A drone drops a pilot line by drawing back a steel bolt on which the line's ring hangs. This part guides the bolt.
- Datum: the face where the bolt leaves the guide and enters an 8 mm gap for the ring.
- The aluminium bracket has a 7 mm bore, running 21 mm back from that face to a flat rear face.
- The bolt's shank is 4.84 mm in diameter and moves 14 mm. Its 8 mm head stops 2 mm behind the rear face.
- The ring pulls sideways with 50 N, 4 mm in front of the datum. During release the bolt's nose has no other support.
- A small servo moves the bolt, so friction must stay low.
- Dust and rain get in, and nobody greases it.
- 150 a year.

Dust sticks to grease and oil, so the bolt runs dry in acetal, which slides well on steel and does not rust. At 150 a year it is turned from rod.

The bush fills the bracket's full 21 mm. With the nose free, the 50 N pull loads its mouth with 50 x 25 / 21 = 60 N and its rear end with about 10 N. A shorter guide would raise both, and the friction with them.

The outside is 7.08 mm, a press fit in the 7 mm bore. Pressing closes the 5 mm bore by about as much, to 4.92 mm, which leaves the bolt 0.08 mm of play on the diameter.

A flange 10 mm across and 1 mm thick seats on the rear face and sets the depth, still 1 mm clear of the bolt's head. The other end is tapered to start the press.

The model, in build123d:

```python
"""Guide bush."""

from build123d import *

LINE_GAP = 8
GUIDE_END = 25
GUIDE_D, GUIDE_PRESS, GUIDE_FLANGE = 7, 0.08, (10, 1)  # acetal bushes, in which the bolt runs dry
BOLT_D = 5


def outline(*corners):
    """A polygon through (x, y) or (x, y, radius)."""
    with BuildSketch() as sketch:
        Polygon(*[c[:2] for c in corners], align=None)
        for x, y, radius in (c for c in corners if len(c) == 3):
            fillet(sketch.vertices().sort_by_distance((x, y, 0))[0], radius)
    return sketch.sketch


def turned(*profile):
    """A solid of revolution about z from (radius, z)."""
    section = Plane.XZ * outline(*profile)
    with BuildPart() as piece:
        revolve(section, Axis.Z)
    return piece.part


GUIDE_L = GUIDE_END - LINE_GAP / 2


def guide_profile(length):
    """From the free end to the flange, whose seat lies on z = 0."""
    r = (GUIDE_D + GUIDE_PRESS) / 2
    return [(r - 0.3, length), (r, length - 0.6), (r, 0), (GUIDE_FLANGE[0] / 2, 0)]


length = GUIDE_L

d, t = GUIDE_FLANGE

result = turned((BOLT_D / 2, length), *guide_profile(length), (d / 2, -t), (BOLT_D / 2, -t))
```
